- Joins one end of a flexible vacuum tube to an ISO 3669 CF63 port. 600 a year.
- Depths are from the port face. Standard sizes: 114 outside, 17.5 thick, eight 8.4 holes on 92.2, gasket recess 82.5. Circular sealing edge on 77.2, 0.65 deep, flank 20 degrees.
- Copper gasket 82.35 x 63.7 x 2, shared equally with the port's flange.
- From behind comes a 304L tube, 63.5 outside. Its last 1.5 mm is turned to 61.45 and bored 59.7, and it ends 5.5 deep. The joint must be vacuum tight and leave no pocket open to the vacuum.
- Eight M8 bolts, about 12.5 kN each; up to 560 N along the tube.
- 1e-9 mbar inside, 250 °C bake.
- Helium sprayed at the rim must reach the seal, to trace leaks.

The joint decides the inside. To keep its gap open to air, the tube is welded from the vacuum side, so I open a 64 mouth down to the tube's end at 5.5. There a land 1.5 thick, bored 61.5, surrounds the turned end with 0.05 play: two thin edges that fuse without filler. Behind it a 63.8 socket runs 10.5 to the back and steadies the tube.

304L suits the weld, the bake and the vacuum. The disc is turned from hollow bar, with sealing edge, recess and bore in one chucking so that they run true; holes and radial grooves are milled.

Half the gasket, 1 mm, sits below the face, so the edge bites 0.35. Two radial grooves 1 wide and 1.3 deep pass 0.3 beneath the gasket's rim and bring helium to the seal. They run between bolt holes. Handling edges are broken, but the sealing edge and the weld edges stay sharp. A fine groove runs round the rim.

The model, in CadQuery:

```python
"""Fixed flange."""

from math import isclose, radians, tan
import cadquery as cq

FLANGE_D = 114
FLANGE_T = 17.5
BOLT_CIRCLE = 92.2
BOLT_HOLE = 8.4
BOLTS = 8
FIRST_BOLT = 180 / BOLTS
RECESS_D = 82.5
KNIFE_D = 77.2
KNIFE_DEPTH = 0.65
KNIFE_ANGLE = 20
FLOOR_DEPTH = 1.2
RIM_CHAMFER = 0.8
EDGE_BREAK = 0.2
LEAK_W = 1
LEAK_DEPTH = 1.3  # two slots lead test helium under the gasket's rim to the knife edge
RIM_GROOVE_W = 0.6  # between its broken edges
RIM_GROOVE_DEPTH = 0.3
RIM_GROOVE_AT = (FLANGE_T - RIM_GROOVE_W) / 2
MOUTH_D = 64
MOUTH_DEPTH = 5.5
LAND_D = 61.5
LAND_T = 1.5
SOCKET_D = 63.8
SETBACK = MOUTH_DEPTH + LAND_T


def flank_depth(d):
    """Depth of the knife edge's flank under the flange face, at diameter d."""
    return KNIFE_DEPTH + (d - KNIFE_D) / 2 * tan(radians(KNIFE_ANGLE))


def round_edges(piece, *places):
    """The circular edges at each (diameter, depth under the face)."""
    return piece.newObject([
        edge for edge in piece.edges("%CIRCLE").vals() for d, depth in places
        if isclose(edge.radius(), d / 2, abs_tol=1e-6) and isclose(edge.Center().z, -depth, abs_tol=1e-6)
    ])


def seal_and_socket(d, back):
    """What is cut out of the disc: gasket recess with the knife edge, mouth, weld land and socket."""
    return (
        cq.Workplane("XZ")
        .polyline([
            (0, 0), (0, -back),
            (SOCKET_D / 2, -back), (SOCKET_D / 2, -SETBACK),
            (LAND_D / 2, -SETBACK), (LAND_D / 2, -MOUTH_DEPTH),
            (MOUTH_D / 2, -MOUTH_DEPTH), (MOUTH_D / 2, -FLOOR_DEPTH),
            # the knife edge stays sharp: it bites the copper gasket
            (KNIFE_D / 2, -FLOOR_DEPTH), (KNIFE_D / 2, -KNIFE_DEPTH),
            (d / 2, -flank_depth(d)), (d / 2, 0),
        ])
        .close()
        .revolve(360, (0, 0, 0), (0, 1, 0))
    )


def bolting_disc():
    """CF63 disc with bolt holes, the mouth of the gasket recess and leak-check grooves; its face is z = 0."""
    disc = (
        cq.Workplane("XY")
        .circle(FLANGE_D / 2)
        .extrude(-FLANGE_T)
        .edges("%CIRCLE")
        .chamfer(RIM_CHAMFER)
        .polarArray(BOLT_CIRCLE / 2, FIRST_BOLT, 360, BOLTS)
        .hole(BOLT_HOLE)
    )
    disc = round_edges(disc, (BOLT_HOLE, 0), (BOLT_HOLE, FLANGE_T)).chamfer(EDGE_BREAK)
    disc = disc.cut(cq.Workplane("XY").circle(RECESS_D / 2).extrude(-KNIFE_DEPTH))
    disc = round_edges(disc, (RECESS_D, 0)).chamfer(EDGE_BREAK)  # leads the gasket in
    leak_at = (FLANGE_D + RECESS_D) / 4
    leaks = (
        cq.Workplane("XY")
        .pushPoints([(0, leak_at), (0, -leak_at)])
        .slot2D((FLANGE_D - RECESS_D) / 2 + LEAK_W, LEAK_W, 90)
        .extrude(-LEAK_DEPTH)
    )
    return disc.cut(leaks).edges("|Y").edges(">Z").chamfer(EDGE_BREAK)


flange = bolting_disc().cut(seal_and_socket(RECESS_D, FLANGE_T))
flange = round_edges(
    flange, (MOUTH_D, FLOOR_DEPTH), (LAND_D, SETBACK), (SOCKET_D, FLANGE_T)
).chamfer(EDGE_BREAK)

rim_groove = (
    cq.Workplane("XZ")
    .moveTo(FLANGE_D / 2, -FLANGE_T / 2)
    .rect(2 * RIM_GROOVE_DEPTH, RIM_GROOVE_W)
    .revolve(360, (0, 0, 0), (0, 1, 0))
)
flange = flange.cut(rim_groove)
flange = round_edges(
    flange, (FLANGE_D, RIM_GROOVE_AT), (FLANGE_D, RIM_GROOVE_AT + RIM_GROOVE_W)
).chamfer(EDGE_BREAK)

result = flange
```
